- 200 a year, for a mobile robot with a plastic liquid tank.
- Keeps the tank from sliding or bulging, at half its height. Datum: tank centre, x forward, mm.
- Tank: 216 long, 236 wide, corner radius 25, 280 high, 12 litres. Liquid presses about 75 N on each end wall; braking adds about 16 N.
- Four frame posts, 40 (x) × 20 (y), centred at (38, ±135) and (−122, ±135).
- Four M6 tie rods at (−88, ±138) and (72, ±138); nuts above and below can carry the part.
- A bundle of leads up to 20 across rises at (−40, 140).
- The outer cover's inside crosses y = ±150 at about x = 105.
- Goes on from above; splashes of disinfectant.

The posts already stand round the tank, so a flat ring that catches both is enough. I laser-cut it from 5 mm 6061, which needs no plating where it gets wet. The opening leaves 1 mm round the tank, and the notches 0.5 mm at the posts. The front pair of notches holds it both ways along x, and all four hold it sideways. Front and rear strips are 10 mm wide. If the belt takes 40 N of an end wall's pressure, that gives 40 × 238 / 8 = 1,190 N mm on 83 mm³, or 14 MPa. The front corners are rounded to 62 mm, since square ones would run into the cover. The tie rods pass 6.6 mm holes and carry the ring between nuts. The notch for the leads is repeated on the other side, so the plate is symmetrical and fits either face up.

The part in build123d (millimetres):

```python
"""Tank belt. It rings the tank at half height and is notched round the four posts, so that the tank can neither slide nor bulge. The origin lies 52 behind the tank's centre, on the belt's underside."""

from build123d import *

PLATE = 5
POST = (40, 20)
UPPER_POST_AT = (80, 135)
FRAME_X = 10
TANK_DECK_WAYS = [(12, 140), (186, 0)]
TANK = (216, 236, 280)
TANK_X = 52
TANK_R = (25, 10)
BELT_W = 11
BELT_HALF = 150
BELT_R = 62
BELT_PLAY = 0.5
LID = (200, 220, 15)
LID_EAR = 24
TIE_RODS = [(TANK_X - LID[0] / 2 + LID_EAR / 2 + x, y) for x in (0, 160) for y in (-138, 138)]
CLEAR = {3: 3.4, 4: 4.5, 5: 5.5, 6: 6.6}  # clearance holes
CUT = Mode.SUBTRACT


def four(x, y, about=(0, 0)):
    return [(about[0] + i * x, about[1] + k * y) for i in (1, -1) for k in (1, -1)]


def punch(points, d):
    """Round holes in the sketch that is being drawn."""
    with Locations(*points):
        Circle(d / 2, mode=CUT)


with BuildPart() as part:
    with BuildSketch() as outline:
        with Locations((TANK_X, 0)):
            Rectangle(TANK[0] + 2 * BELT_W, 2 * BELT_HALF)
        fillet(outline.vertices().group_by(Axis.X)[-1], BELT_R)
        with Locations((TANK_X, 0)):
            RectangleRounded(TANK[0] + 4 * BELT_PLAY, TANK[1] + 4 * BELT_PLAY, TANK_R[0] + 2 * BELT_PLAY, mode=CUT)
        with Locations(*four(UPPER_POST_AT[0], UPPER_POST_AT[1] + POST[1] / 2, (FRAME_X, 0))):
            RectangleRounded(POST[0] + 2 * BELT_PLAY, 2 * (POST[1] + BELT_PLAY), 1.5, mode=CUT)
        with Locations(*[(TANK_DECK_WAYS[0][0], k * BELT_HALF) for k in (1, -1)]):  # for the leads
            RectangleRounded(44, 44, 8, mode=CUT)
        punch(TIE_RODS, CLEAR[6])
    extrude(amount=PLATE)

result = part.part
```
